Insulating body of a right-angle plug, 1500 V DC. Origin: contact axis at the front face; +x away from the panel, cable toward −y.

- Copper insert: 18 mm socket, x −10.5 to 23.2, 13 mm bore, floor pierced 4.5 mm; 5 mm plate behind, 33 mm wide; 22 mm tube on x 17.2, ending at y −88 with 26 mm free for crimping
- Panel shroud: 32 mm outside, stopping at x 18; bore 22.8 mm at x −18.5, 23.5 mm at x 15; hollow pin inside, 5 mm bore
- Nose seal: 23.2 mm bore; retainer 32.6 mm, x 18 to 20.8
- Button: 11.4 × 16 mm at x 8.3, y −25.3; slides 2.5 mm along z on a 4.4 mm spring; its tooth, x 9.2 to 13.4, reaches in to y −9 and latches the shroud
- Nut: M32 × 2.5, stop at y −42; O-ring 28 × 2.5 mm
- Collet foot: 26.4 to 29 mm, at y −58.5
- 150 N at y −112
- Finger-safe, V-0; 50,000 yearly

PA6-GF30 V0 is moulded round the copper, which fixes and insulates it in one step.

The nose is 21.2 mm outside, so 1.6 mm of plastic covers the socket. Six ribs widen it to fit the shroud with about 0.17 mm a side; this long guide takes the cable's side load. The nose reaches 8 mm beyond the socket. A post moulded through the socket's floor ends 1 mm inside the nose's tip. It keeps fingers out and enters the hollow pin when mated.

The button's pocket leaves 0.2 mm a side, and its floor ends the stroke. One window, cut from the front face through the pocket and into its rear wall, catches both of the button's barbs.

The tail carries the M32 thread and O-ring groove. A short cuff ends at y −60, leaving 28 mm of tube free for the crimp.

Blind slots core the thick sections without opening a path to live copper. Draft widens the shroud's well from 32.6 mm at the bottom to 33 mm at the mouth.

The part in build123d (millimetres):

```python
"""Plug housing."""

from math import pi, radians, tan
from build123d import *

DRAFT = 0.6
PLAY = 0.2  # a side, between mouldings that slide
CRIMP_BORE = 17  # for 150 mm2; a hexagon die of 17.5 across flats compacts the lug's barrel by 12%
DRILL_ANGLE = 140
FLANGE = 56
HEAD_R, HEAD_BACK, BODY_BACK, FLARE_BACK = 19.2, 31.8, 30.5, 35
STEP_Y, FLARE_Y, CORNER_Y, SHOULDER_Y, SHOULDER_D, SHOULDER_ANGLE = -5, -29.5, -35, -42, 34.3, 38
TAIL_X = 17.2
TAIL_END = -58.5
THREAD_D = 32
TAIL_RING = 28
TAIL_GROOVE_W = 4.5
CUFF_D, CUFF_L, CUFF_GROOVE = 24, 1.5, 1
RIB_FIRST, RIB_PITCH, RIB_R, RIB_H, RIB_ENDS = 12.8, 6.5, 1.3, 0.9, (-0.3, -0.3, -32.5)
WELL_D, WELL_L = 32.6, 18
NOSE_D, NOSE_BORE, NOSE_L, NOSE_RIB_W, NOSE_RIBS = 21.2, 14, 18.5, 2.4, 6
POST_D, POST_TIP = 4.5, 1 - NOSE_L
NOSE_SEAT_D = 23.2
NOSE_SEAT_L = 4
RETAINER_L = 2.8
DISH, DISH_AT, DISH_R = (17.8, 26.4), (9.7, -24.2), 4.2
DISH_FLOOR, DISH_FLOOR_AT, DISH_FLOOR_R, DISH_Z = (15.8, 25), (9.4, -24.1), 2.5, 16.5
DISH_STEP = 2.6
PANEL_DEPTH, PANEL_Y, PANEL_Z = 1, (-33, -17.5), (2.5, 15)
LABEL, LABEL_Y = (4.5, 14), -37
WINDOW_Y, WINDOW_Z = (-32, -27), (7.5, 13)
CORE_SLOTS = [([(16, -18), (16, -26), (18, -26), (21, -21.4), (21, -18)], 12.6),  # outline, and z of the blind end
              ([(15.8, -13), (15.8, -20), (21.2, -20), (21.2, -13)], -12.8),
              ([(2.5, -11), (2.5, -15.5), (7, -15.5), (7, -11)], -14.7),
              ([(5.5, -34.5), (5.5, -40.3), (9, -40.3), (12.6, -34.5)], 14),
              ([(5.5, -38), (5.5, SHOULDER_Y - 1), (9, SHOULDER_Y - 1), (9, -38)], -13.7),
              ([(8, -34.5), (8, -39), (22, -39), (22, -34.5)], -16.3)]
FLARE_CORE, FLARE_CORE_X = [(-31, 17), (-34.3, 17), (-37.3, 12), (-39, 6)], 27  # half outline in y and z
COVER = 2.4  # plastic between the flare's pocket and the live lug
BUTTON = (11.4, 16)
BUTTON_AT = (8.3, -25.3)
BUTTON_R = 2
STROKE = 2.5
BARB = 0.7
STEM_BACK, STEM_END, GUIDE_H = -19.9, -13.5, 6.8
TOOTH_X = (9.2, 13.4)
TOOTH_TIP = -9
SLOT_TOP = 6.5
SPRING_D = 4.4
SPRING_Y = -22.4
SPRING_SEAT = 0.8
SOCKET_D, SOCKET_RECESS, SOCKET_BORE, SOCKET_DEPTH = 18, 8, 13, 27.5
SPIGOT_HOLE = 15
TUBE_D, LUG_END = 22, -88
TONGUE_TIP, TONGUE_R, TONGUE_ROOT = 16, 17, -22
FEED_D, FEED_Y, LINER, MANDREL_TIP = 5, -38.5, 1.5, -30
SLOPE = tan(radians(DRAFT))
TUBE_WALL = (TUBE_D - CRIMP_BORE) / 2
TONGUE_T = 2 * TUBE_WALL
TONGUE_W = pi * (TUBE_D - TUBE_WALL) / 2 + TUBE_WALL
TAPER_L = 1.2 * TUBE_D
SOCKET_X = SOCKET_RECESS - NOSE_L
SOCKET_L = TAIL_X + TUBE_D / 2 - TONGUE_T - SOCKET_X
FLOOR_Z = STEM_END - STROKE
SPRING_Z = FLOOR_Z - SPRING_SEAT
ALONG_PIN, ALONG_CABLE = Rot(0, 90, 0), Rot(90, 0, 0)
LUG_AT = Pos(TAIL_X, 0, 0)


def turned(*corners):
    """A solid of revolution about z, from (diameter, z) corners."""
    with BuildPart() as body:
        with BuildSketch(Plane.XZ):
            Polygon(*[(d / 2, z) for d, z in corners], align=None)
        revolve(axis=Axis.Z)
    return body.part


def patch(u, v):
    """A rectangle between two values on each axis of a sketch."""
    return Pos(sum(u) / 2, sum(v) / 2) * Face.make_rect(u[1] - u[0], v[1] - v[0])


def drill_point(d):
    return d / 2 / tan(radians(DRILL_ANGLE / 2))


def pressed_tube(inset):
    """The lug from the root of its tongue to its open end, inset from the outside."""
    root, round_again = Plane.XZ.offset(-TONGUE_ROOT), Plane.XZ.offset(TAPER_L - TONGUE_ROOT)
    d = TUBE_D - 2 * inset
    with BuildPart() as tube:
        with BuildSketch(root.offset(0.5) if inset > 0 else root):  # the plies part just past the root
            with Locations(((TUBE_D - TONGUE_T) / 2, 0)):
                RectangleRounded(max(TONGUE_T - 2 * inset, 0.15), TONGUE_W - 2 * inset, max(-inset, 0.05))
        with BuildSketch(round_again):
            RectangleRounded(d - 0.05, d - 0.05, d / 2 - 0.05)
        loft(ruled=True)
        with BuildSketch(round_again):
            Circle(d / 2)
        extrude(amount=round_again.origin.Y - LUG_END)
    return tube.part


def make_cable_lug():
    """Copper tube with one end pressed flat; the origin is where the socket's axis crosses the tube's."""
    with BuildPart() as lug:
        # Tongue, rounded to lie inside the plug's head
        with BuildSketch(Plane.YZ.offset(TUBE_D / 2)):
            with Locations((TONGUE_TIP - TONGUE_R, 0)):
                Circle(TONGUE_R)
            add(patch((TONGUE_ROOT, 0), (-TUBE_D, TUBE_D)))
            Rectangle(-2 * LUG_END, TONGUE_W, mode=Mode.INTERSECT)
            Circle(SPIGOT_HOLE / 2, mode=Mode.SUBTRACT)
        extrude(amount=-TONGUE_T)
        add(pressed_tube(0))
        add(pressed_tube(TUBE_WALL), mode=Mode.SUBTRACT)
        # This hole lets the melt into the taper, so that its flat walls have the same pressure on both sides
        with BuildSketch(Plane.YZ.offset(TUBE_D / 2)):
            with Locations((FEED_Y, 0)):
                Circle(FEED_D / 2)
        extrude(amount=-TONGUE_T, mode=Mode.SUBTRACT)
    return lug.part


def elbow():
    """The plug housing before any hollow is cut."""
    with BuildPart() as body:
        with BuildSketch(Plane.YZ):
            Circle(HEAD_R)
            add(patch((SHOULDER_Y, 0), (-HEAD_R, HEAD_R)))
        extrude(amount=FLARE_BACK + 1)
        with BuildSketch():
            Polygon((-1, HEAD_R + 1), (-1, SHOULDER_Y - 1), (FLARE_BACK, SHOULDER_Y - 1), (FLARE_BACK, CORNER_Y), (BODY_BACK, FLARE_Y),
                    (BODY_BACK, STEP_Y - 2), (HEAD_BACK, STEP_Y), (HEAD_BACK, HEAD_R + 1), align=None)
        extrude(amount=HEAD_R + 1, both=True, taper=DRAFT, mode=Mode.INTERSECT)
        rim = body.edges().filter_by(lambda e: abs(e.center().Z) > HEAD_R - 1 or e.center().Y > 0 and abs(e.center().Z) > 1)
        fillet(rim.filter_by(lambda e: e.center().X > BODY_BACK - 1 and e.center().Y > FLARE_Y), 1)
        fillet(body.edges().filter_by(lambda e: e.center().X < 0.1 and e.center().Y > CORNER_Y), 0.5)
        # Conical shoulder, O-ring groove, threaded tail and the cuff round the barrel
        rise = FLANGE * tan(radians(SHOULDER_ANGLE))
        with Locations(LUG_AT * Pos(0, SHOULDER_Y) * ALONG_CABLE):
            add(turned((SHOULDER_D, 0), (SHOULDER_D + 2 * FLANGE, 0), (SHOULDER_D + 2 * FLANGE, -rise)), mode=Mode.SUBTRACT)
            end = SHOULDER_Y - TAIL_END
            add(turned((0, 0), (TAIL_RING + 1.6, 0), (TAIL_RING, TAIL_GROOVE_W - 1.6), (TAIL_RING, TAIL_GROOVE_W), (THREAD_D, TAIL_GROOVE_W + 0.1),
                       (THREAD_D, end - 1.5), (THREAD_D - 3, end), (CUFF_D + 2 * CUFF_GROOVE, end), (CUFF_D + 2 * CUFF_GROOVE, end - CUFF_GROOVE),
                       (CUFF_D, end - CUFF_GROOVE), (CUFF_D - 0.1, end + CUFF_L), (0, end + CUFF_L)))
        # Grip ribs round the head
        for k, rib_end in enumerate(RIB_ENDS):
            with BuildSketch(Plane.YZ.offset(RIB_FIRST + k * RIB_PITCH - RIB_R)):
                Circle(HEAD_R + RIB_H)
                add(patch((rib_end, 0), (-HEAD_R - RIB_H, HEAD_R + RIB_H)))
                split(bisect_by=Plane.YZ.offset(rib_end))
            rib = extrude(amount=2 * RIB_R, mode=Mode.PRIVATE)
            add(rib.fillet(RIB_R - 0.1, rib.edges().filter_by(Plane.YZ).filter_by(Axis.Z, reverse=True)))
    return body.part


def nose():
    """The ribbed sleeve over the socket, with the seal's seat at its root."""
    seat = WELL_L - NOSE_SEAT_L
    with BuildPart() as sleeve:
        add(turned((0, SOCKET_X), (NOSE_BORE, SOCKET_X), (NOSE_BORE + 0.4, -NOSE_L), (NOSE_D, -NOSE_L),
                   (NOSE_D + 0.7, seat - 0.4), (NOSE_SEAT_D, seat + 0.6), (NOSE_SEAT_D + 0.15, WELL_L + RETAINER_L), (0, WELL_L + RETAINER_L)))
        with BuildSketch(Plane.XY.offset(seat + 0.8)):
            with PolarLocations(NOSE_SEAT_D / 2 - 0.02, NOSE_RIBS, 90):
                RectangleRounded(2, NOSE_RIB_W, 0.7, align=(Align.MAX, Align.CENTER))
        extrude(amount=-seat - NOSE_L, taper=DRAFT)
        # One lead-in over the tip and the ribs' ends
        add(turned((NOSE_D - 1, -NOSE_L), (NOSE_SEAT_D, -NOSE_L), (NOSE_SEAT_D, 1.5 - NOSE_L)), mode=Mode.SUBTRACT)
    return ALONG_PIN * sleeve.part


def front_hollows():
    """The well for the shroud, two sunk panels, the label field, and the window that both barbs catch in."""
    with BuildPart() as hollows:
        with BuildSketch(Plane.YZ.offset(WELL_L + RETAINER_L)):
            Circle(WELL_D / 2)
        extrude(amount=-WELL_L - RETAINER_L, taper=-DRAFT)
        with BuildSketch(Plane.YZ) as panels:
            add(patch(PANEL_Y, PANEL_Z))
            Circle(HEAD_R + 2, mode=Mode.SUBTRACT)
            fillet(panels.vertices(), 0.8)
            mirror(about=Plane.XZ)
        extrude(amount=PANEL_DEPTH, dir=(1, 0, 0))
        with BuildSketch(Plane.YZ):
            with Locations((LABEL_Y, 0)):
                Rectangle(*LABEL)
        extrude(amount=0.3)
        with BuildSketch(Plane.YZ):
            add(patch(WINDOW_Y, WINDOW_Z))
        extrude(amount=BUTTON_AT[0] + BUTTON[0] / 2 + BARB + PLAY)
    return hollows.part


def dish():
    """The thumb's hollow round the button."""
    with BuildPart() as hollow:
        with BuildSketch(Plane.XY.offset(HEAD_R)):
            with Locations(DISH_AT):
                RectangleRounded(*DISH, DISH_R)
        with BuildSketch(Plane.XY.offset(DISH_Z)):
            with Locations(DISH_FLOOR_AT):
                RectangleRounded(*DISH_FLOOR, DISH_FLOOR_R)
        loft(ruled=True)
        # Behind the button its floor steps down, which cores the corner over the well
        with BuildSketch(Plane.XY.offset(DISH_Z)):
            with Locations(DISH_FLOOR_AT):
                RectangleRounded(*DISH_FLOOR, DISH_FLOOR_R)
            add(patch((BUTTON_AT[0], HEAD_BACK), (STEM_BACK + 1, 0)), mode=Mode.INTERSECT)
        extrude(amount=-DISH_STEP, taper=DRAFT)
    return hollow.part


def button_pocket():
    with BuildPart() as pocket:
        # Shaft with two guides for the stem and a funnelled seat for the spring
        with BuildSketch(Plane.XY.offset(DISH_Z)):
            with Locations(BUTTON_AT):
                RectangleRounded(BUTTON[0] + 2 * PLAY, BUTTON[1] + 2 * PLAY, BUTTON_R)
        extrude(amount=FLOOR_Z - DISH_Z, taper=DRAFT)
        with BuildSketch(Plane.XY.offset(FLOOR_Z)):
            with Locations((BUTTON_AT[0], STEM_BACK - PLAY)), GridLocations(BUTTON[0], 0, 2, 1):
                Rectangle(4.5, 2.5, align=(Align.CENTER, Align.MAX))
        extrude(amount=GUIDE_H, taper=DRAFT, mode=Mode.SUBTRACT)
        with BuildSketch(Plane.XY.offset(SPRING_Z)):
            with Locations((BUTTON_AT[0], SPRING_Y)):
                Circle(SPRING_D / 2 + PLAY)
        extrude(amount=SPRING_SEAT, taper=-30)
    return pocket.part


def tooth_slot():
    # Room for the tooth, open to the far side so that it drains
    with BuildPart() as slot:
        with BuildSketch(Plane.XY.offset(SLOT_TOP)):
            add(patch((TOOTH_X[0] - 0.1, TOOTH_X[1] + 0.1), (STEM_BACK + 0.5, TOOTH_TIP + 0.1)))
        extrude(amount=-HEAD_R - SLOT_TOP, taper=-DRAFT)
    return slot.part


def far_side_coring():
    # Blind slots in the far side core out the thickest sections, clear of the well and 2 from the lug
    # The slot beside the tail ends in a square notch under the shoulder
    with BuildPart() as slots:
        for outline, top in CORE_SLOTS:
            with BuildSketch(Plane.XY.offset(-HEAD_R)):
                Polygon(*outline, align=None)
            slot = extrude(amount=HEAD_R + top, taper=DRAFT, mode=Mode.PRIVATE)
            add(slot.fillet(0.5, slot.edges().filter_by(Plane.XY, reverse=True)))
    return slots.part


def flare_coring():
    # A pocket in the back of the flare, down to the lug's cover
    with BuildPart() as pocket:
        with BuildSketch(Plane.YZ.offset(FLARE_BACK)):
            Polygon(*FLARE_CORE, *[(y, -z) for y, z in reversed(FLARE_CORE)], align=None)
        extrude(amount=FLARE_CORE_X - FLARE_BACK, taper=1)
        add(LUG_AT * pressed_tube(-COVER), mode=Mode.SUBTRACT)
    return pocket.part


def guard_post():
    # Moulded through the socket's floor; it keeps a finger out of the nose and enters the hollow pin
    root, back = SOCKET_X + SOCKET_DEPTH + drill_point(SOCKET_BORE - POST_D), TAIL_X + TUBE_D / 2
    with BuildPart() as post:
        add(turned((0, POST_TIP), (POST_D - 2 * SLOPE * (root - POST_TIP), POST_TIP), (POST_D, root), (POST_D, back), (0, back)))
        fillet(post.edges().group_by(Axis.Z)[0], 1)
    return ALONG_PIN * post.part


def barrel_hollow():
    # A mandrel backs the lug's barrel and shuts its bore; its chisel nose leaves a lining in the taper
    shoulder, nose_d = TAPER_L - TONGUE_ROOT + 1, CRIMP_BORE - 2 * LINER
    slant = Vector(TAPER_L, 0, CRIMP_BORE).normalized()
    with BuildPart() as hollow:
        add(turned((0, -MANDREL_TIP), (nose_d - 0.6, -MANDREL_TIP), (nose_d, shoulder), (0, shoulder)))
        split(bisect_by=Plane((CRIMP_BORE / 2, 0, -TONGUE_ROOT), z_dir=slant).offset(LINER))
        with BuildSketch(Plane.XY.offset(shoulder)):
            Circle(CRIMP_BORE / 2)
        extrude(amount=-LUG_END - shoulder)
    return LUG_AT * ALONG_CABLE * hollow.part


with BuildPart() as housing:
    add(elbow())
    for hollow in (front_hollows(), dish(), button_pocket(), tooth_slot(), far_side_coring(), flare_coring()):
        add(hollow, mode=Mode.SUBTRACT)
    add(nose())
    # Room of the lug and the socket, which it is moulded over
    add(LUG_AT * make_cable_lug(), mode=Mode.SUBTRACT)
    add(barrel_hollow(), mode=Mode.SUBTRACT)
    for d, length in ((SOCKET_D, SOCKET_L), (SPIGOT_HOLE, SOCKET_L + TONGUE_T)):
        with BuildSketch(Plane.YZ.offset(SOCKET_X)):
            Circle(d / 2)
        extrude(amount=length, mode=Mode.SUBTRACT)
    add(guard_post())

result = housing.part
```
